One gear in the wrist idles between two others, and it needs something fixed to turn on. The gear has its own ball bearing, 8 x 16 x 5 mm.

Heights are from the floor of the gear room, in a cast aluminium body. There is a reamed 6 mm hole right through the floor, which is 9 mm thick there. The bearing's inner ring must start at 2 mm and end at 7 mm. Above it a loose spacer with an 8.1 mm bore fills the space up to a cover plate at 11 mm. The two gears push the same way, together about 110 N at peak, at the bearing's middle. It runs in grease, at up to 1350 rpm. 600 a year.

The load is small. The pin is thinnest in a groove at its root, 5.63 mm thick and up to 1 mm below the floor. 110 N at 4.5 mm above the floor bends it there with 0.6 N m, which is 35 MPa. So the pin can stand in the wall at one end only.

It has three steps. A 6.03 mm shank, 6 mm long, presses into the reamed hole. A 10 mm collar, 2 mm thick, stops it on the floor and sets the bearing's height; at that diameter it touches only the inner ring. An 8.006 mm journal then holds that ring with a light press. The journal is 8.5 mm long, so it also centres the spacer and ends 0.5 mm short of the cover plate.

I turn it from 16MnCr5, case harden it and grind both seats. The hard skin keeps them from scoring when the pin is pressed in or a bearing is pulled off. Small chamfers start each fit.

Each seat has a groove beside the collar, 1 mm wide and 0.2 mm deep, where the grinding wheel runs out. Without it the wheel leaves a small radius in the corner on each side of the collar, which can hold the collar off the floor and the ring off the collar. The grooves shorten both fits a little: the shank grips the hole over 4.5 mm, and the ring still sits on more than 3.5 mm of its 5 mm.

The model, in OpenSCAD:

```openscad
// Idler pin. z = 0 is the shank's end in the hole; the floor of the gear room is at z = 6.

$fn = 96;

PRESS = 0.03;
RING_FIT = 0.006;

// the groove beside the collar in each ground seat, where the wheel runs out
RUNOUT_WIDE = 1;
RUNOUT_DEEP = 0.2;

chamfer = 0.3;

shank_r = (6 + PRESS) / 2;
collar_r = 10 / 2;
seat_r = (8 + RING_FIT) / 2;

floor_z = 6;
collar_top = floor_z + 2;
top = collar_top + 8.5;

// The corners (radius, z) along turned steps, with every outer corner chamfered.
profile = [
    [0, 0],

    // shank
    [shank_r - chamfer, 0],
    [shank_r, chamfer],
    [shank_r, floor_z - RUNOUT_WIDE - RUNOUT_DEEP],
    [shank_r - RUNOUT_DEEP, floor_z - RUNOUT_WIDE],
    [shank_r - RUNOUT_DEEP, floor_z],

    // collar
    [collar_r - chamfer, floor_z],
    [collar_r, floor_z + chamfer],
    [collar_r, collar_top - chamfer],
    [collar_r - chamfer, collar_top],

    // ring seat
    [seat_r - RUNOUT_DEEP, collar_top],
    [seat_r - RUNOUT_DEEP, collar_top + RUNOUT_WIDE],
    [seat_r, collar_top + RUNOUT_WIDE + RUNOUT_DEEP],
    [seat_r, top - chamfer],
    [seat_r - chamfer, top],

    [0, top]
];

rotate_extrude()
    polygon(profile);
```
